Two round service openings in a robot's castings stay shut in normal use. A fitter opens one of them to change a drive belt. The same closure should fit both.

- Opening: Ø34.
- Four M3 threads on a 48 mm circle, evenly spaced.
- A flat rubber gasket, 1 mm free and 0.8 mm tightened, lies underneath.
- One opening has a round recess Ø61 and 2.3 mm deep for gasket and closure. The other has a flat boss Ø62.
- Dust and splashes must stay out (IP54); there is no pressure behind it.
- 400 V motor leads run behind both openings. A steel closure is earthed by its screws, on bare seats.
- The closure may stand up to 1 mm proud of the recess, apart from its screws.
- Volume: 600 a year.

With no pressure behind it, the cap only has to press a gasket evenly, so a flat disc will do. I laser-cut it from 2 mm mild steel and paint it, with the seats under the four screw heads masked: they stay bare, so that the screws earth the cap to the casting.

The diameter is 60 mm. That leaves 0.5 mm all round in the 61 mm recess, and 1 mm on the 62 mm boss. The four screw holes are 3.4 mm on the 48 mm circle. They lie near the middle of the band between opening and rim, with 5.3 mm of gasket inside each hole and 4.3 mm outside.

With the tightened gasket the stack is 2.8 mm high, so the cap stands 0.5 mm proud of its recess.

The part in build123d (millimetres):

```python
"""Blanking cap."""

import math
from build123d import *

CLEARANCE = {3: 3.4, 4: 4.5, 5: 5.5, 6: 6.6, 8: 9, 10: 11, 12: 13.5}
UP = (0, 0, 1)


def level(z):
    return Plane.XY.offset(z)


def polar(r, angle):
    return r * math.cos(math.radians(angle)), r * math.sin(math.radians(angle))


def circle_of(pcd, count, first=0):
    return [polar(pcd / 2, first + 360 * k / count) for k in range(count)]


def disc(d, plane=Plane.XY, at=(0, 0)):
    with BuildSketch(plane) as sketch, Locations(at):
        Circle(d / 2)
    return sketch.sketch.face()


def posts(plane, points, d, depth, mode=Mode.ADD):
    with BuildSketch(plane) as sketch, Locations(*points):
        Circle(d / 2)
    extrude(sketch.sketch, depth, mode=mode)


CAP_D = 60
CAP_THICK = 2
CAP_SCREWS = circle_of(48, 4, 60)


def plate(shape, thickness, holes=(), windows=()):
    extrude(shape, thickness, dir=UP)
    for points, d in holes:
        posts(level(0), points, d, thickness, Mode.SUBTRACT)
    for window in windows:
        extrude(window, thickness, dir=UP, mode=Mode.SUBTRACT)


with BuildPart() as piece:
    plate(disc(CAP_D), CAP_THICK, [(CAP_SCREWS, CLEARANCE[3])])

result = piece.part
```
